Design the lower pieces of a spinning weapon bar. Three pieces of one outline are stacked to 7.5 mm in all, and this design serves for the lower two. The bar turns at 2,000 rpm either way and should catch an opponent in both directions.

Datum: the spin axis, x along the bar.

- A drive sleeve passes through. At the middle piece's upper face it is 6.90 mm in diameter, with two flats 5.70 mm apart facing along x. It tapers slightly downwards.
- Two 2 mm tapping screws come from above at x ±6.5.
- Four more come through the top piece at x ±62.5, y ±4.75, and bite here.

Fixed parts of the robot begin 81 mm from the axis. A strike puts 20 N on a tip, in the bar's plane. 40,000 pieces a year.

A third of 7.5 mm is 2.5 mm, so each piece is laser-cut from plywood of that thickness. The outline is the same after half a turn, which keeps the bar balanced.

Its tips lie on a 72.5 mm radius, 8.5 mm inside the fixed parts. Each end has a hook that reaches 22.5 mm to one side and leads when the bar turns anticlockwise. A heel at 14.5 mm leads the other way.

The bar is 24 mm wide and swells to 40 at the axis, round the sleeve and two 6 mm holes. Slots of 31 x 9 mm take out wood near the middle, where it adds least to the blow. They leave two 7.5 mm strips; a 20 N strike puts about 3 MPa in them over the full stack.

The flatted hole, 6.82 mm and 5.62 across, grips the sleeve by 0.08 mm in the middle piece. The screws bite in 1.5 mm pilot holes.

The part in CadQuery (millimetres):

```python
"""Blade layer."""

from math import radians, sqrt, tan
import cadquery as cq

PLY = 2.5  # set, with the kerf, to each batch of sheet as measured
GRIP = 0.08  # interference in plywood
PILOT_D = 1.5
BLADE_R = 72.5
BLADE_W = 24
HEEL_X, HEEL_Y, HOOK_X, HOOK_Y, HOOK_TIP_X = 42.5, 14.5, 61.5, 22.5, 67
POINT_X, POINT_Y = 14, 20
BLADE_SLOT_X, BLADE_SLOT_L, BLADE_SLOT_W, BLADE_HOLE_Y, BLADE_HOLE_D = 30.5, 31, 9, 12, 6
BLADE_SCREW_X, BLADE_SCREW_PITCH = 62.5, 9.5
SLEEVE_D = 7
SLEEVE_FLATS = 5.8
SLEEVE_DRAFT = 0.55
PULLEY_SCREW_PITCH = 13


def near(body, *points):
    """The upright edge that lies closest to each point."""
    upright = body.edges("|Z")
    return body.newObject(
        [upright.edges(cq.selectors.NearestToPointSelector((x, y, PLY / 2))).val() for x, y in points]
    )


def flatted(diameter, flats):
    """A round plug, one layer thick, with two flats that face along x."""
    slab = cq.Workplane("XY").rect(flats, diameter + 1).extrude(PLY)
    return cq.Workplane("XY").circle(diameter / 2).extrude(PLY).intersect(slab)


def sleeve_hole(layer):
    """Grips the pulley's drafted sleeve, so many layers down."""
    less = GRIP + 2 * layer * PLY * tan(radians(SLEEVE_DRAFT))
    return flatted(SLEEVE_D - less, SLEEVE_FLATS - less)


def blade_layer(layer):
    """The bar along x; its hooks lead when it turns anticlockwise."""
    side = BLADE_W / 2
    heel = (sqrt(BLADE_R ** 2 - HEEL_Y ** 2), -HEEL_Y)
    hook = (sqrt(BLADE_R ** 2 - HOOK_Y ** 2), HOOK_Y)
    half = (
        cq.Workplane("XY")
        .moveTo(0, -POINT_Y)
        .lineTo(POINT_X, -side)
        .lineTo(HEEL_X, -side)
        .lineTo(HEEL_X + 2, -HEEL_Y)
        .lineTo(*heel)
        .threePointArc((BLADE_R, 0), hook)
        .lineTo(HOOK_TIP_X, HOOK_Y)
        .lineTo(HOOK_X, side)
        .lineTo(POINT_X, side)
        .lineTo(0, POINT_Y)
        .close()
        .extrude(PLY)
    )
    body = half.union(half.rotate((0, 0, 0), (0, 0, 1), 180))
    body = near(body, *[(a * POINT_X, b * side) for a in (-1, 1) for b in (-1, 1)]).fillet(10)
    body = near(body, (HOOK_X, side), (-HOOK_X, -side)).fillet(5)
    body = near(body, *[(s * x, s * HOOK_Y) for s in (-1, 1) for x in (hook[0], HOOK_TIP_X)]).fillet(0.6)
    return (
        body.faces(">Z")
        .workplane(origin=(0, 0, PLY))
        .pushPoints([(-BLADE_SLOT_X, 0), (BLADE_SLOT_X, 0)])
        .slot2D(BLADE_SLOT_L, BLADE_SLOT_W)
        .cutThruAll()
        .pushPoints([(0, -BLADE_HOLE_Y), (0, BLADE_HOLE_Y)])
        .hole(BLADE_HOLE_D)
        .cut(sleeve_hole(layer))
        .pushPoints([(-PULLEY_SCREW_PITCH / 2, 0), (PULLEY_SCREW_PITCH / 2, 0)])
        .hole(PILOT_D)
    )


blade = (
    blade_layer(2)
    .faces(">Z")
    .workplane(origin=(0, 0, PLY))
    .rarray(2 * BLADE_SCREW_X, BLADE_SCREW_PITCH, 2, 2)
    .hole(PILOT_D)
)

result = blade
```
